- Presses the rod packing of a hand pump and is tightened by hand as the packing wears. Datum: the top face of the threaded sleeve it screws on.
- Sleeve: M28 × 1 male thread, reaching 9 mm down to a shoulder.
- Inside the sleeve a loose ring, 23.3 mm across, lies on the packing. New, its top stands 2 mm above the datum; it is to be pressed down level with it.
- A rod of 17.46 mm slides through the middle.
- At the end of each downstroke a rubber washer, 22.8 mm across, lands on top with up to 150 N.
- Wet, sometimes gritty.
- 2,000 a year.

The nut is turned from free-cutting brass bar, which runs well on a brass thread and does not rust.

Its cavity is 8.5 mm deep. With new packing its roof lies on the loose ring, 2 mm above the sleeve, and its lower edge is 2.5 mm short of the shoulder. The full 2 mm of take-up is therefore available before anything touches. The thread ends in a 2 mm relief under the roof, so the tap or tool can run out.

The roof is 2.5 mm thick with an 18 mm bore. That clears the rod by 0.27 mm a side, yet covers most of the ring below and gives the rubber washer a flat landing.

Outside it is round, 34.5 mm across and 11 mm high, for the fingers. On a smooth side wet fingers would slip before the packing is tight, so it has a straight knurl of 1 mm pitch, 0.4 mm deep. The knurl runs out through the lower chamfer and covers 6.5 mm of the 7 mm of straight side, ending just below the top radius. The top edge has a 3 mm radius because the pumping hand comes close to it.

CAD program (CadQuery, mm):

```python
"""Gland nut, open end down. z = 0 is its lower edge, 6.5 mm below the top of the sleeve when the packing is new."""

import cadquery as cq

GLAND_THREAD = (28, 1)
NUT_D, NUT_H, NUT_TOP, NUT_ROUND, NUT_BORE = 34.5, 11, 2.5, 3, 18
KNURLS, KNURL_DEPTH, KNURL_END = 108, 0.4, 0.5  # 1 mm pitch; ends so far below the top radius


def turned(*outline):
    """A piece turned about z from its half section, given as (diameter, z)."""
    return (
        cq.Workplane("XZ")
        .polyline([(d / 2, z) for d, z in outline])
        .close()
        .revolve(360, (0, 0, 0), (0, 1, 0))
    )


def tapped(thread, depth):
    """A female thread from z = 0 that ends in a relief, as (diameter, z)."""
    d, pitch = thread
    return [(d, 0), (d, depth - 2 * pitch), (d + 0.4, depth - 2 * pitch), (d + 0.4, depth)]


# The knurl's 90 degree grooves, open through the lower chamfer
grooves = (
    cq.Workplane("XY")
    .polarArray(NUT_D / 2 + 0.05, 180 / KNURLS, 360, KNURLS)
    .polygon(4, 2 * (KNURL_DEPTH + 0.05))
    .extrude(NUT_H - NUT_ROUND - KNURL_END)
)

depth = NUT_H - NUT_TOP
nut = (
    turned((NUT_D - 2, 0), (NUT_D, 1), (NUT_D, NUT_H), (NUT_BORE, NUT_H), (NUT_BORE, depth), *tapped(GLAND_THREAD, depth)[::-1])
    .faces(">Z")
    .edges(cq.selectors.RadiusNthSelector(-1))
    .fillet(NUT_ROUND)
    .cut(grooves)
)

result = nut
```
